- A 5.6 kg lithium battery in a plastic case slides into a sheet-metal tray in a robot. This part gives it a smooth floor and insulates it from the metal.
- Tray floor: 135 mm wide between upright sides, with bent corners of up to 3 mm radius. The battery is 134 mm wide.
- Front: a plastic entry funnel ends where the tray begins. Its floor is 1 mm higher than the tray's.
- Rear: the battery's connector stands 323.5 mm behind the tray's front edge. Its height assumes the battery lies 1 mm above the tray.
- The battery is changed daily, often with grit on it.
- It should not feed a fire.
- Yearly need: 30.

Both the funnel and the connector want the battery 1 mm above the metal, so this is a flat 1 mm sheet. I choose ABS of grade V0: it insulates, lets the pack slide, and is flame-retardant. The sheet must be rated V0 at 1 mm, as many reach that grade only when thicker. It is cut to outline, with no tool to pay for, and glued down over its whole area, so the pack can't push it along.

The sheet is 128 mm wide. That leaves 3.5 mm at each side, so it lies flat between the tray's bent corners instead of riding up on them. The pack's edges overhang it by 3 mm. The sheet insulates only underneath: the pack has 0.5 mm at each side and can touch the tray's upright sides, where only its own plastic case insulates it.

It is 321.5 mm long. It starts at the tray's front edge, level with the funnel's floor, so the pack meets no step. It ends 2 mm short of the connector. The corners are rounded to 4 mm, which makes them harder to lift.

CAD program (CadQuery, mm):

```python
"""Tray liner. The pack slides on it, insulated from the metal underneath.

x = 0 is the tray's middle and z = 0 its floor; y runs to the rear, with the tray's front edge at y = -261.5.
"""

import cadquery as cq

BAY_FRONT_Y = -304
SEAM = 0.5
DOOR_T = 10
BATTERY_SIZE = (134, 338, 105)
BATTERY_Y = -276
MOUTH_Y = (BAY_FRONT_Y + DOOR_T, -262)
TRAY_LINER_T = 1
PLUG_Y = BATTERY_Y + BATTERY_SIZE[1]

front, rear = MOUTH_Y[1] + SEAM, PLUG_Y - 2

result = (
    cq.Workplane("XY", origin=(0, (front + rear) / 2, 0))
    .rect(BATTERY_SIZE[0] - 6, rear - front)
    .extrude(TRAY_LINER_T)
    .edges("|Z")
    .fillet(4)
)
```
